Between a robot arm's cast base and the welded deck of its skid goes a piece that gives the base a flat, stiff seat. From the common centre, the base has four 17.5 mm holes at ±172 mm and a foot 394 mm square with corners rounded at 26 mm, beyond whose sides nothing should stand out. The 15.9 mm deck has four M16 threads at ±112 mm, under the foot. Two 12 mm dowels at (176, 104) and (−176, −104) pass through into deck and base. The arm tips the joint with about 3 kN m and twists it with 2.6 kN m. It is used indoors, and 40 are made yearly.

The deck is welded and won't be flat, and its screws lie under the base's foot. So the piece is a thick block with two screw patterns: one holds it to the deck, the other takes the base.

It is S235 flat bar, sawn and milled to 388 × 388 × 60 mm, which stays inside the foot's straight sides. Its corners are rounded at 23 mm and lie 3 mm inside the foot's, as the sides do; rounded at 14 mm, they would stand 0.7 mm out. Four M16 holes at ±112 mm have counterbores 26 mm wide and 17 mm deep. The 16 mm heads sink below the face, and 43 mm of steel remains under them. Four M16 threads at ±172 mm run right through.

Tipping puts 3000/(2×0.344) = 4.4 kN on each base screw and 3000/(2×0.224) = 6.7 kN on each deck screw, little for M16. Thickness therefore serves stiffness between the two patterns. The dowel holes are reamed through at 12 mm, so the same pins locate deck, plate and base. Paint protects the piece.

CAD program (build123d, mm):

```python
"""Mounting plate."""

import math
from collections import defaultdict, namedtuple
from build123d import *

MOUNT_T = 60  # mounting plate under the arm
BASE_TURN = 90  # degrees by which the base is turned about z on this plate
LEAD = 0.5  # lead-in chamfer
BORE_TAPER = (1, 1.73)
Metric = namedtuple("Metric", "pitch core clear head key sink")
M = {3: Metric(0.5, 2.5, 3.4, 5.5, 2.5, 6.5), 4: Metric(0.7, 3.3, 4.5, 7, 3, 8), 5: Metric(0.8, 4.2, 5.5, 8.5, 4, 10),
     6: Metric(1, 5, 6.6, 10, 5, 11), 8: Metric(1.25, 6.8, 9, 13, 6, 15), 10: Metric(1.5, 8.5, 11, 16, 8, 18),
     12: Metric(1.75, 10.2, 13.5, 18, 10, 20), 16: Metric(2, 14, 17.5, 24, 14, 26), 20: Metric(2.5, 17.5, 22, 30, 17, 33)}
Holes = namedtuple("Holes", "name plane spots d depth tap through sink ream", defaults=(0, True, None, False))
Cut = namedtuple("Cut", "name plane outline depth above fit seal", defaults=(0, 0, False, False))  # above: stock over the plane; seal: one slides into this fit
Disc = namedtuple("Disc", "d x y", defaults=(0, 0))
Patch = namedtuple("Patch", "x0 x1 y0 y1 r", defaults=(0,))
X, Y, Z = Vector(1, 0, 0), Vector(0, 1, 0), Vector(0, 0, 1)


def facing(way, x=0, y=0, z=0):
    """The plane through a point that looks along an axis. Its own axes are: +x (y, z), -x (-y, z), +y (-x, z), -y (x, z), +z (x, y), -z (x, -y)."""
    across, out = {"+x": (Y, X), "-x": (-Y, -X), "+y": (-X, Y), "-y": (X, -Y), "+z": (X, Z), "-z": (X, -Z)}[way]
    return Plane((x, y, z), across, out)


def polar(r, angle, x=0, y=0):
    return x + r * math.cos(math.radians(angle)), y + r * math.sin(math.radians(angle))


def grid(xs, ys):
    return [(x, y) for x in xs for y in ys]


def tapped(name, plane, spots, size, depth, through=False):
    return Holes(name, plane, spots, M[size].core, depth, size, through)


def clearance(name, plane, spots, size, depth, sunk=0):
    return Holes(name, plane, spots, M[size].clear, depth, sink=(M[size].sink, sunk) if sunk else None)


def reamed(name, plane, spots, d, depth, through=False):
    return Holes(name, plane, spots, d, depth, through=through, ream=True)


def drill_d(holes):
    return holes.d - holes.ream * (0.2 if holes.d <= 13 else 0.5)


def drill_depth(holes):
    """Blind threads are drilled three pitches deeper, blind reamed holes 1.5 mm."""
    return holes.depth + (0 if holes.through else 3 * M[holes.tap].pitch if holes.tap else 1.5 * holes.ream)


def sized_depth(holes):
    """A reamer goes a little further than the pin."""
    return holes.depth + holes.ream * (0.5 if holes.through else 1)


def outline_of(*outlines):
    """The sketch of discs and patches together."""
    alike = defaultdict(list)
    for o in outlines:
        if isinstance(o, Disc):
            alike[o.d, 0, 0].append((o.x, o.y))
        else:
            alike[o.x1 - o.x0, o.y1 - o.y0, o.r].append(((o.x0 + o.x1) / 2, (o.y0 + o.y1) / 2))
    with BuildSketch() as sketch:
        for (w, h, r), middles in alike.items():
            with Locations(middles):
                RectangleRounded(w, h, r) if r else Rectangle(w, h) if h else Circle(w / 2)
    return sketch.sketch


def revolved(profile):
    """A solid of revolution about z from (diameter, z) corners."""
    with BuildPart() as part:
        revolve(Face(Wire.make_polygon([(d / 2, 0, z) for d, z in profile])), Axis.Z)
    return part.part


def hole_shape(holes):
    d = holes.tap or holes.d
    mouth = [(holes.sink[0], 0), (holes.sink[0], -holes.sink[1]), (d, -holes.sink[1])] if holes.sink else [(d, 0)]
    if holes.through:
        return revolved([(0, 0), *mouth, (d, -holes.depth), (0, -holes.depth)])
    pilot, full, deep = drill_d(holes), sized_depth(holes), drill_depth(holes)
    runout = [(pilot, -full), (pilot, -deep)] if deep > full else []
    return revolved([(0, 0), *mouth, (d, -full), *runout, (0, -deep - 0.3 * pilot)])


def cut_shape(cut):
    o = cut.outline
    if cut.fit:
        deep, long = BORE_TAPER if cut.seal else (LEAD, LEAD)
        return cut.plane.location * Pos(o.x, o.y) * revolved([(0, 0), (o.d + 2 * deep, 0), (o.d, -long), (o.d, -cut.depth), (0, -cut.depth)])
    floor = cut.plane.offset(-cut.depth) * (outline_of(o) if isinstance(o, tuple) else o).face()
    return Solid.extrude(floor, cut.plane.z_dir * (cut.depth + cut.above))


def machine(features):
    """Cuts faces, seats, pockets and holes from the part being built."""
    if cuts := [cut_shape(f) for f in features if isinstance(f, Cut)]:
        add(cuts, mode=Mode.SUBTRACT)
    if holes := [f.plane.location * Pos(*spot) * hole for f in features if isinstance(f, Holes) for hole in [hole_shape(f)] for spot in f.spots]:
        add(holes, mode=Mode.SUBTRACT)


BASE_BOLTS = grid((-172, 172), (-172, 172))
BASE_DOWELS = reamed("dowels", facing("-z"), [(104, 176), (-104, -176)], 12, 11)  # two pins run through the mounting plate into deck and base
MOUNT_HALF, MOUNT_SCREWS = 194, grid((-112, 112), (-112, 112))
MOUNT_DOWELS = [polar(math.hypot(x, y), BASE_TURN + math.degrees(math.atan2(-y, x))) for x, y in BASE_DOWELS.spots]
MOUNT = Patch(-MOUNT_HALF, MOUNT_HALF, -MOUNT_HALF, MOUNT_HALF, 23)  # its corners stay inside those of the base's foot, rounded at 26
MOUNT_THREADS = tapped("base screws", Plane.XY.offset(MOUNT_T), BASE_BOLTS, 16, MOUNT_T, True)
MOUNT_FEATURES = [clearance("deck screws", Plane.XY.offset(MOUNT_T), MOUNT_SCREWS, 16, MOUNT_T, 17), MOUNT_THREADS, reamed("dowels", MOUNT_THREADS.plane, MOUNT_DOWELS, BASE_DOWELS.d, MOUNT_T, True)]
sketch = outline_of(MOUNT)
t = MOUNT_T
features = MOUNT_FEATURES

with BuildPart() as part:
    extrude(sketch, t, dir=Z)
    machine(features)

result = part.part
```
